In an electric cylinder a servomotor drives the ball screw through two HTD 14M belts, each 20 mm wide, at 1.5:1 to a 48-tooth pulley on the screw. This is the motor's pulley. Heights count upward from 1 mm below the end of the motor's 42 mm shaft. The belts' middles lie at 12 and 44 mm, and both must be kept from wandering. A 12 mm wide key, 14 mm long and centred at 28 mm, reaches 24 mm from the axis. The belts pull with 3 kN, which a ball bearing takes: its 90 mm outer ring lies from 36 to 56 mm and turns with the pulley. Torque peaks at 175 N m, speed at 2,000 rpm with constant reversals, and the drive warms to 60 °C. There is room from -20 to 65 mm. The yearly need is 36.

The ratio gives 32 teeth. Constant reversing asks for low inertia, hence aluminium 7075, hard-anodised against wear.

Each belt gets a 24 mm track. An 8 mm rim between the tracks, 154.6 mm across, is turned in one piece with the pulley. The outer guides would block the belts' way on, so they are separate flanges, for which each end has three M6 threads.

Inside, a 75 mm seat, 21 mm deep, takes a clamping set from below. Above it a 14 mm long hub carries the keyway, which holds if the set slips. The bearing's seat is bored 89.91 mm H6, because a ring that turns under a steady pull creeps in a loose fit. Warming by 40 °C opens aluminium against steel by about 90 × 11 × 10⁻⁶ × 40 = 0.04 mm, so 0.05 mm of the nominal 0.09 mm of press is left. The loosest pair within tolerance, a bore 0.022 mm over size and a ring 0.015 mm under, has 0.09 - 0.022 - 0.015 = 0.053 mm of press cold, and keeps 0.013 mm at 60 °C. A seat of 89.93 mm H6 would leave that pair 0.007 mm of play when warm.

It is turned first; keyway, teeth and threads follow.

CAD program (CadQuery, mm):

```python
"""Motor pulley."""

import math
import cadquery as cq


def circle(d, count, first=0.0):
    """Points of a bolt circle."""
    return [(d / 2 * math.cos(a), d / 2 * math.sin(a)) for a in (math.radians(first + 360 * k / count) for k in range(count))]


def turned(x, y, angle):
    a = math.radians(angle)
    return x * math.cos(a) - y * math.sin(a), x * math.sin(a) + y * math.cos(a)


PITCH = {3: 0.5, 4: 0.7, 6: 1, 10: 1.5, 12: 1.75, 16: 2, 20: 2.5}
CORE = {3: 2.5, 4: 3.3, 6: 5, 10: 8.5, 12: 10.2, 16: 14, 20: 17.5}
RUN_OUT = 3  # pitches drilled past a blind thread
BELT_PITCH = 14
BELT_W = 20
BELT_LAND = 1.4
MOTOR_TEETH = 32
MOTOR_PULLEY_R = MOTOR_TEETH * BELT_PITCH / (2 * math.pi)
GROOVES = {32: (6.33, 4.86, 7.1, 1.54), 48: (6.2, 4.74, 9.3, 1.65)}  # ISO 13050 H14M, teeth: depth, root radius, flank angle, tip radius
TRACK = BELT_W + 4
PULLEY_H = 56
MOTOR_HUB = (21, 35)
PULLEY_RIM, RIM_FLARE, RIM_ROOT = 6, 1.2, 0.5  # the motor pulley guides both belts, by its middle rim and two flanges
RIM_D, RIM_FOOT = 2 * (MOTOR_PULLEY_R + PULLEY_RIM), 2 * (MOTOR_PULLEY_R - BELT_LAND + RIM_ROOT)
BELT_FLANGE_BORE = 82
RIM_SCREWS = circle(108, 3)
RIM_THREAD = 12
CLAMP_D = 75
KEYS = {42: (12, 8, 5), 45: (14, 9, 5.5)}  # DIN 6885, shaft: width, height, depth in the shaft; they hold if a clamping set slips
KEY_PLAY = 0.2
MOTOR_SHAFT = 42
QUILL_BEARING = (50, 90, 20)
QUILL_PRESS = 0.09  # with the seat bored H6, the loosest ring is still tight at 60 °C
QUILL_SEAT = QUILL_BEARING[1] - QUILL_PRESS
QUILL_WIDTH = QUILL_BEARING[2]


def lathe_section(outside, inside):
    """Corners (r, z) of a turned piece's half section, counter-clockwise, with the chamfers cut."""
    marks = [(d / 2, z, rest[0] if rest else 0) for d, z, *rest in outside + inside[::-1]]
    points = []
    for before, (r, z, size), after in zip(marks[-1:] + marks, marks, marks[1:] + marks):
        for other in (before, after) if size else ():
            length = math.dist((r, z), other[:2])
            points.append((r + (other[0] - r) * size / length, z + (other[1] - z) * size / length))
        points += [] if size else [(r, z)]
    return [p for p, q in zip(points, points[1:] + points) if math.dist(p, q) > 1e-9]


def lathe(outside, inside):
    return cq.Workplane("XZ").polyline(lathe_section(outside, inside)).close().revolve(360, (0, 0), (0, 1))


def tapped(d, depth, z, points, up=1):
    """Blind threads in a level face that looks up, or down, with the tap drill's run-out under them."""
    places = cq.Workplane("XY", origin=(0, 0, z)).pushPoints(points)
    thread = places.circle(d / 2).extrude(-up * depth)
    core = places.circle(CORE[d] / 2).extrude(-up * (depth + RUN_OUT * PITCH[d]))
    return thread.union(core)


def pulley_bore(shaft, hub, *recess):
    """The clamping set goes in from below; the recess lies above the hub."""
    return [(CLAMP_D, 0, 1), (CLAMP_D, hub[0]), (shaft + 0.03, hub[0]), (shaft + 0.03, hub[1], 1), *recess]


MOTOR_PULLEY_BORE = pulley_bore(MOTOR_SHAFT, MOTOR_HUB, (BELT_FLANGE_BORE, MOTOR_HUB[1]), (BELT_FLANGE_BORE, PULLEY_H - QUILL_WIDTH), (QUILL_SEAT, PULLEY_H - QUILL_WIDTH), (QUILL_SEAT, PULLEY_H, 1))
MIDDLE_RIM = [(RIM_FOOT, TRACK), (RIM_D, TRACK + RIM_FLARE), (RIM_D, PULLEY_H - TRACK - RIM_FLARE), (RIM_FOOT, PULLEY_H - TRACK)]


def tooth_outline(radius, teeth):
    """A pulley's outline, counter-clockwise, as arcs of three points and lines of two: root, flank, rounding, tip, rounding, flank."""
    depth, root_r, angle, tip_r = GROOVES[teeth]
    tip, pitch = radius - BELT_LAND, 360 / teeth
    seat, along, across = cq.Vector(tip - depth + root_r, 0), cq.Vector(*turned(1, 0, angle)), cq.Vector(*turned(0, 1, angle))
    aside = seat.dot(across) + root_r + tip_r
    centre = across * aside + along * math.sqrt((tip - tip_r) ** 2 - aside**2)  # of the rounding
    foot, up = (seat + across * root_r).toTuple()[:2], centre.normalized()
    flank, crown, land = ((centre + toward * tip_r).toTuple()[:2] for toward in (across * -1, (up - across).normalized(), up))
    other = lambda p: turned(p[0], -p[1], pitch)
    edges = [((foot[0], -foot[1]), (tip - depth, 0), foot), (foot, flank), (flank, crown, land),
             (land, turned(tip, 0, pitch / 2), other(land)), (other(land), other(crown), other(flank)), (other(flank), other(foot))]
    return [[turned(*p, k * pitch) for p in edge] for k in range(teeth) for edge in edges]


def keyway(shaft):
    """Its width, and how far it reaches from the axis, in a hub."""
    width, height, depth = KEYS[shaft]
    return width + KEY_PLAY, shaft / 2 + height - depth + KEY_PLAY


def toothed_wheel(radius, teeth, shaft, inside):
    width, top = keyway(shaft)
    edges = tooth_outline(radius, teeth)
    outline = cq.Workplane("XY").moveTo(*edges[0][0])
    for edge in edges:
        outline = outline.lineTo(*edge[1]) if len(edge) == 2 else outline.threePointArc(*edge[1:])
    return (
        outline.close()
        .extrude(PULLEY_H)
        .intersect(lathe([(2 * radius, 0), (2 * radius, PULLEY_H)], inside))
        .cut(cq.Workplane("XY").box(top, width, PULLEY_H, centered=(False, True, False)))
    )


pulley = toothed_wheel(MOTOR_PULLEY_R, MOTOR_TEETH, MOTOR_SHAFT, MOTOR_PULLEY_BORE)
pulley = pulley.union(lathe(MIDDLE_RIM, [(BELT_FLANGE_BORE, TRACK), (BELT_FLANGE_BORE, PULLEY_H - TRACK)]))
for z, up in ((0, -1), (PULLEY_H, 1)):
    pulley = pulley.cut(tapped(6, RIM_THREAD, z, RIM_SCREWS, up))

result = pulley
```
